- Bridges the gap between a motor's pinion and a second pinion, in line on opposite sides, both at 26.67 mm centres.
- Both pinions have 14 teeth, module 1.25, 20 degrees, profile shift 0.5.
- It sits on a hexagon shaft, 9.54 mm across flats and 10.8 across corners.
- Along the shaft it has the first 10 mm from a bearing's face; a sleeve follows. The bearing's inner ring is 13.4 mm across, and its outer ring must stay free.
- The pinions' teeth both cover 0.5 to 13 mm from that face.
- Load: one stalled motor, 272 N at each mesh. Normal running up to 2,655 rpm in grease, in both directions.
- Quantity: 400 a year.

The centres decide the tooth count. At module 1.25, 26.67 mm is worth 42.7 teeth in all, so 14 in the pinion leaves 28 here, with a small shift of -0.14 to suit the pinion's 0.5. As an idler it leaves the ratio alone.

The tips come to 37.15 mm. There is about 10 mm of metal between the hexagon bore and the roots, so strength is governed by the teeth. They are 9.5 mm wide, and both pinions overlap them fully. Every tooth is loaded on both flanks in each turn, which is why the gear is case-hardened 16MnCr5. It is turned, broached and hobbed.

A 13 mm boss, 0.5 mm high, makes up the 10 mm length and bears on the inner ring alone. The bore is 9.65 mm across flats, with chamfers that clear the shaft's corners.

CAD program (build123d, mm):

```python
"""Idler gear. z = 0 is its end toward the sleeve; the bearing's face is at z = 10."""

import math
from build123d import *

LEAD_IN = 0.3
PINION, IDLER, GEAR = 14, 28, 50  # teeth
MODULE, PRESSURE_ANGLE, SHIFT = 1.25, 20, {PINION: 0.5, IDLER: -0.14, GEAR: 0.04}  # a standard metric hob, shifted to fill the inch centres
TOOTH_THINNING = 0.08
ROOT_R = 0.4
FACE, TOOTH_LEAD_IN = 9.5, 0.6
BOSS_D, BOSS_H = 13, 0.5  # bears on a bearing's inner ring
BOSS_ROOT = 1
SMALL_HEX_BORE = 9.65
HEX_CORNER_R = 0.6
HEX_LEAD_IN = 0.8  # a bore's chamfer reaches past the corners of its shaft
KEY_PLAY = 0.03


def polar(radius, degrees):
    return radius * math.cos(math.radians(degrees)), radius * math.sin(math.radians(degrees))


def section(outline):
    """The half section of a round piece, from (radius, z) corners."""
    with BuildSketch(Plane.XZ) as half:
        with BuildLine():
            Polyline(*outline, close=True)
        make_face()
    return half.sketch


def key_floor(shaft_d, key):
    """From the axis to the floor of a keyway that takes half the key's height at its sides."""
    return round(math.sqrt(shaft_d**2 - key**2) / 2 - key / 2, 2)


def keyway_top(shaft_d, key):
    return key_floor(shaft_d, key) + key + 0.15


def tip_d(teeth):
    return MODULE * (teeth + 2 + 2 * SHIFT[teeth])


def tooth_gap(teeth):
    """The gap that the hob leaves on +x: root fillets and involute flanks."""
    angle, pitch_r = math.radians(PRESSURE_ANGLE), MODULE * teeth / 2
    base_r, half_gap = pitch_r * math.cos(angle), MODULE * (math.pi / 4 - SHIFT[teeth] * math.tan(angle)) + TOOTH_THINNING / 2
    depth = MODULE * (1.25 - SHIFT[teeth]) - ROOT_R
    corner = half_gap - depth * math.tan(angle) - ROOT_R / math.cos(angle)

    def involute(radius):
        roll = math.acos(min(base_r / radius, 1))
        return half_gap / pitch_r + math.tan(roll) - roll - math.tan(angle) + angle

    root = []
    for k in range(13):
        along = depth / math.tan(angle) * (k / 12) ** 1.5
        grow = 1 + ROOT_R / math.hypot(along, depth)
        x, y = along * grow, pitch_r - depth * grow
        root.append((math.hypot(x, y), math.atan2(x, y) - (along - corner) / pitch_r))
    first, last = root[-1][0], tip_d(teeth) / 2 + 0.3
    flank = [root[-1]] + [(r, involute(r)) for r in (first + (last - first) * k / 6 for k in range(1, 7))]
    with BuildSketch() as gap:
        with BuildLine():
            for way in (1, -1):
                for curve in (root, flank):
                    Spline(*[polar(r, way * math.degrees(a)) for r, a in curve])
            for r, a in (root[0], flank[-1]):
                Line(polar(r, math.degrees(a)), polar(r, -math.degrees(a)))
        make_face()
    return gap.sketch


def hex_bore(across_flats):
    with BuildSketch() as bore:
        RegularPolygon(across_flats / 2, 6, major_radius=False)
        fillet(bore.vertices(), HEX_CORNER_R)
    return bore.sketch


def gear_outline(teeth, face, bore, boss_d, boss_h, key):
    """A gear blank's half section: the teeth stand on z = 0, the boss above them."""
    a, b, top, mouth, e = bore / 2, tip_d(teeth) / 2, face + boss_h, LEAD_IN if key else HEX_LEAD_IN, TOOTH_LEAD_IN
    root = [(boss_d / 2 + BOSS_ROOT, face), (boss_d / 2, face + BOSS_ROOT)] if boss_h > 2 * BOSS_ROOT else [(boss_d / 2, face)]
    boss = [*root, (boss_d / 2, top)] if boss_h else []
    return [(a, mouth), (a + mouth, 0), (b - e, 0), (b, e), (b, face - e), (b - e, face), *boss, (a + mouth, top), (a, top - mouth)]


def tooth_gaps(teeth, z=0):
    """All the gaps of a gear that has a tooth on +x."""
    gap = tooth_gap(teeth)
    with BuildSketch(Plane.XY.offset(z)) as gaps:
        with PolarLocations(0, teeth, start_angle=180 / teeth):
            add(gap)
    return gaps.sketch


def cut_gear(teeth, face, bore, boss_d=0, boss_h=0, key=0):
    """A spur gear with a hexagon bore, or a round one with a keyway."""
    socket = hex_bore(bore)
    with BuildPart() as gear:
        revolve(section(gear_outline(teeth, face, bore, boss_d, boss_h, key)), Axis.Z)
        extrude(tooth_gaps(teeth), amount=face, mode=Mode.SUBTRACT)
        with BuildSketch():
            if key:
                Rectangle(keyway_top(bore, key), key + KEY_PLAY, align=(Align.MIN, Align.CENTER))
            else:
                add(socket)
        extrude(amount=face + boss_h, mode=Mode.SUBTRACT)
    return gear.part


IDLER_GEAR = dict(teeth=IDLER, face=FACE, bore=SMALL_HEX_BORE, boss_d=BOSS_D, boss_h=BOSS_H)

result = cut_gear(**IDLER_GEAR)
```
